This is the last gear inside a small 9 V geared motor. It turns the motor's output axle. Distances run inward from the inner face of the output bearing.

- It is driven by an 11-tooth pinion: module 0.4, 20 degree pressure angle, profile shifted out by 0.2 module. The pinion's axis is 9.4 mm away, and its teeth reach from 0.2 to 5.0 mm.
- A larger wheel on the pinion's shaft begins at 5.0 mm, and the motor's own pinion at 4.8 mm. A finger of the powder-printed case passes 7.8 mm from the axle's centre. None of them may be touched.
- The output axle is a plastic cross, 4.7 mm across with 1.8 mm arms. It comes through the bearing and ends at 3.1 mm.
- The gear turns at up to 350 rpm and carries 80 N mm when the motor stalls.
- It runs dry and is pushed on by hand.
- Six are needed a year, without moulds. The shop's powder-printed parts scatter by 0.3 mm.

At 9.4 mm and module 0.4, an 11-tooth pinion needs a mate of 2 x 9.4 / 0.4 - 11 = 36 teeth. Its profile is shifted in by 0.2 module to match the pinion. The teeth are then only about 0.5 mm thick, which powder printing can't hold, so the gear is printed in resin, lying flat.

The face is 3 mm wide and lies from 1.2 to 4.2 mm, 0.8 mm clear of the larger wheel and 0.6 mm clear of the motor's pinion. The tips reach 7.5 mm from the centre, which leaves 0.3 mm to the case's finger. The finger's scatter can use that up, so turn the gear by hand before the case is closed, and file 0.3 mm off a finger that rubs. At stall a tooth carries 80 / 7.2 = 11 N. The tooth is 0.68 mm thick at its root, and the force acts up to 0.84 mm above it. That is 6 x 11 x 0.84 / (3 x 0.68 x 0.68) = 40 MPa, and the root's sharp corners raise it. Common printing resins break at about 40 to 65 MPa, so even the first stall may break a tooth: both a single stall and repeated stalls need a test.

A web of 1.6 mm joins the rim to a 7.4 mm boss, which leaves about 1.3 mm round the axle's arms. The boss runs on to 0.1 mm from the bearing, so that the axle drives it over 3 mm.

The part in CadQuery (millimetres):

```python
"""Output gear.

z = 0 is its inner end, 4.2 mm from the bearing's inner face, and z runs toward the bearing.
STAGE_2_Y and MOTOR_BOSS_Y are the places of that end and that face, from the motor's back.
"""

import math
import cadquery as cq

SQUEEZE = 0.03  # grip on the cross axle
LEAD_IN = 0.3
AXLE_D, AXLE_ARM = 4.7, 1.8
GEAR_BOSS = 7.4
FINE_MODULE = 0.4
OUTPUT_TEETH = 36
FINE_FACE = 3
FINE_SHIFT = 0.2
STAGE_2_Y = 15
MOTOR_BOSS_Y = 19.2


def polar(radius, angle):
    return radius * math.cos(math.radians(angle)), radius * math.sin(math.radians(angle))


def turned(profile):
    """Revolves a profile of (radius, height) about the z axis."""
    return cq.Workplane("XZ").polyline(profile).close().revolve(360, (0, 0), (0, 1))


def peg(d, start, end, draft):
    """A round peg or hole from start to end, with a draft."""
    r = d / 2 - abs(end - start) * math.tan(math.radians(draft))
    return turned([(0, start), (d / 2, start), (r, end), (0, end)])


def cross(height, less=0):
    """The output axle, made smaller by `less`."""
    arm = AXLE_ARM - less
    return (
        cq.Workplane("XY")
        .rect(AXLE_D + 1, arm)
        .extrude(height)
        .union(cq.Workplane("XY").rect(arm, AXLE_D + 1).extrude(height))
        .intersect(cq.Workplane("XY").circle((AXLE_D - less) / 2).extrude(height))
    )


def teeth(module, count, addendum, dedendum, backlash=0.2, shift=0):
    """A 20 degree involute wheel with a tooth on +x; heights, backlash and profile shift in modules."""
    pitch_r, pressure = module * count / 2, math.radians(20)
    base, tip, root = pitch_r * math.cos(pressure), pitch_r + (addendum + shift) * module, pitch_r - (dedendum - shift) * module

    def half(r):
        lean = math.acos(min(base / r, 1))
        return math.degrees(((math.pi - backlash) / 2 + 2 * shift * math.tan(pressure)) / count + math.tan(pressure) - pressure - math.tan(lean) + lean)

    step, middle = 360 / count, (base + tip) / 2
    outline = cq.Workplane("XY").moveTo(*polar(root, half(base) - step))
    for k in range(count):
        a = k * step
        outline = (
            outline.lineTo(*polar(root, a - half(base)))
            .lineTo(*polar(base, a - half(base)))
            .threePointArc(polar(middle, a - half(middle)), polar(tip, a - half(tip)))
            .lineTo(*polar(tip, a + half(tip)))
            .threePointArc(polar(middle, a + half(middle)), polar(base, a + half(base)))
            .lineTo(*polar(root, a + half(base)))
        )
    return outline.close()


def make_output_gear():
    top = MOTOR_BOSS_Y - STAGE_2_Y - 0.1
    gear = (
        teeth(FINE_MODULE, OUTPUT_TEETH, 1, 1.25, shift=-FINE_SHIFT)
        .extrude(FINE_FACE)
        .cut(peg(10.6, FINE_FACE, 1.6, 3))
        .union(peg(GEAR_BOSS, 1.6, top, 1))
        .cut(cross(top, SQUEEZE))
    )
    for mouth, way in ((0, 1), (top, -1)):
        gear = gear.cut(turned([(0, mouth), (AXLE_D / 2 - LEAD_IN, mouth), (0, mouth + way * 1.2)]))  # lead-in
    return gear


result = make_output_gear()
```
